The shelf closes the top of a satellite's scanner bay and ties its front plates to the instrument bench. Two a year; launch at 10 g.

Datum: front face of the bench, at the shelf's underside; x to the right as seen from the front, y forward.

- Bench, 8 mm thick: left of x = 315 it rises past the shelf, with M4 threads at x -60, 90 and 290, 15 mm up. From 315 to 518 it ends at the datum, with an 8 mm radius in the corner at 315 and an M4 thread down at x = 470, in the middle of its thickness.
- Front plates: back face at y = 208.5. The bay behind them runs from x -88 to 368, and the left plate turns back along its side, with its inner face at x = -86.5. M3 screws come through at x -10, 85, 115.5, 268.5, 308 and 350, 13 mm below the datum.
- Keep x 126 to 258 open at the front, 70 mm deep, for a scanning mirror.
- A calibration plate hangs below on two M3 screws at x 148 and 204, y 114.
- Roof a second scanner from x 369 to 518, out to y = 180.
- Behind the bench, the satellite's side wall rises past the shelf along a line from x 429, y -26 to x 503, y -83.
- No stray light.

Everything here is a flat cover with edges to screw to, so it is one sheet of 2 mm 5052, laser-cut, folded and painted black against stray light.

The back flange turns up 24 mm against the bench and stops at x = 310, because the bench ends at shelf height from 315 on. There the sheet simply lies on the bench's top edge and takes the fourth M4 screw from above. The front lips turn down 24 mm behind the front plates. Two millimetres of sheet hold too little M3 thread, so the lips have 4.2 mm holes for six clinch nuts.

A slot 136 mm wide with 10 mm corner radii leaves the mirror's opening free and divides the front lip in two. To the right the sheet runs on over the second scanner to y = 190, and also reaches 80 mm behind the bench face. Every hole stays more than 8 mm from a bend, so that the fold does not pull it oval.

The sheet alone does not keep all light out. It leaves a slit of 2.5 mm beside the left plate's side, a gap of 4 mm at the bay's front right corner, and a hole of 15 x 4 mm at the bench, between the back flange's end and x = 325. Black polyimide tape must close all three once the shelf is screwed down.

The model, in OpenSCAD:

```openscad
/* Shelf. The sheet is drawn from the brief's datum with z up, but y runs backward here: the front is at -y.
   The bench's, bay's and screws' places are given in the satellite's axes, in which the datum lies at SHELF_AT. */

$fn = 96;
eps = 0.01;

// clearance holes
CLEAR_3 = 3.4;
CLEAR_4 = 4.5;
CLINCH_3 = 4.2;  // hole for a self-clinching nut

SHEET = 1.5;  // thickness of the front plates
BEND_R = 2;  // one inside radius serves all sheet up to 2 mm
Y_BENCH = -480;  // front of the optical bench
BENCH_T = 8;
Y_FRONT = -690;  // front of the bright plates
Z_SHELF = 402;
TRAY_T = 2;
TRAY_LIP = 24;
BAY_LEFT = -88;
BAY_RIGHT = 368;
WINDOW_X = [122, 262];
HOOD_X = [369, 518];
TARGET_XY = [176, -594];

SHELF_AT = [0, Y_BENCH, Z_SHELF];

inset = BEND_R + TRAY_T;  // setback of a square bend
front = Y_FRONT + SHEET - Y_BENCH + inset;
left = BAY_LEFT + 4;
right = BAY_RIGHT - 4;
slot = [WINDOW_X[0] + 2, WINDOW_X[1] - 2];

function xy(p) = [p.x, p.y];

// The arc of radius r that rounds the corner p between a and b.
function corner(a, p, b, r) =
    let (
        u = (a - p) / norm(a - p),
        v = (b - p) / norm(b - p),
        half = acos(u * v) / 2,
        centre = p + (u + v) / norm(u + v) * r / sin(half),
        start = p + u * r / tan(half) - centre,
        from = atan2(start.y, start.x),
        sweep = -sign(cross(u, v)) * (180 - 2 * half),
        n = ceil($fn * abs(sweep) / 360)
    )
    [for (i = [0:n]) centre + r * [cos(from + sweep * i / n), sin(from + sweep * i / n)]];

// A closed outline. A point is [x, y] or [x, y, corner radius].
module outline(points) {
    n = len(points);
    polygon([
        for (i = [0:n - 1])
            let (p = points[i])
            each len(p) == 3
                ? corner(xy(points[(i + n - 1) % n]), xy(p), xy(points[(i + 1) % n]), p[2])
                : [p]
    ]);
}

// A straight flange along x, bent up from a sheet that ends at y = 0; TRAY_LIP wide over the outside.
module flange(length) {
    step = 360 / $fn;
    rotate([90, 0, 90])
        linear_extrude(length)
            polygon([
                [-eps, 0],
                for (a = [-90:step:0]) [inset * cos(a), inset + inset * sin(a)],
                [inset, TRAY_LIP],
                [BEND_R, TRAY_LIP],
                for (a = [0:-step:-90]) [BEND_R * cos(a), inset + BEND_R * sin(a)],
                [-eps, TRAY_T]
            ]);
}

// Down through the sheet from its face at z = 0.
module hole(d) {
    translate([0, 0, -TRAY_T - eps])
        cylinder(d = d, h = TRAY_T + 2 * eps);
}

// Shelf of the radiometer: a flange at the bench, and a lip on each side of the scan slot.
module bay_tray() {
    linear_extrude(TRAY_T)
        outline([
            [left, front],
            [slot[0], front], [slot[0], front + 80, 10],
            [slot[1], front + 80, 10], [slot[1], front],
            [right, front], [right, -190, 4],
            [HOOD_X[1], -190, 20], [630, 80, 10], [540, 80],
            [440, 10], [325, 10], [325, -inset],
            [left, -inset]
        ]);
    translate([left, -inset, 0])
        flange(310 - left);
    for (span = [[left, slot[0]], [slot[1], right]])
        translate([span[0], front, TRAY_T])
            rotate([180, 0, 0])
                flange(span[1] - span[0]);
}

difference() {
    bay_tray();

    translate(-SHELF_AT) {
        // shelf screws
        for (x = [-60, 90, 290])
            translate([x, Y_BENCH - TRAY_T, Z_SHELF + 15])
                rotate([90, 0, 0])
                    hole(CLEAR_4);
        translate([470, Y_BENCH + BENCH_T / 2, Z_SHELF + TRAY_T])
            hole(CLEAR_4);

        // target screws
        for (side = [-1, 1])
            translate([TARGET_XY.x + side * 28, TARGET_XY.y, Z_SHELF + TRAY_T])
                hole(CLEAR_3);

        // lip nuts
        for (x = [-10, 85, 308, 350, WINDOW_X[0] - 6.5, WINDOW_X[1] + 6.5])
            translate([x, Y_FRONT + SHEET, Z_SHELF - 13])
                rotate([90, 0, 0])
                    hole(CLINCH_3);
    }
}
```
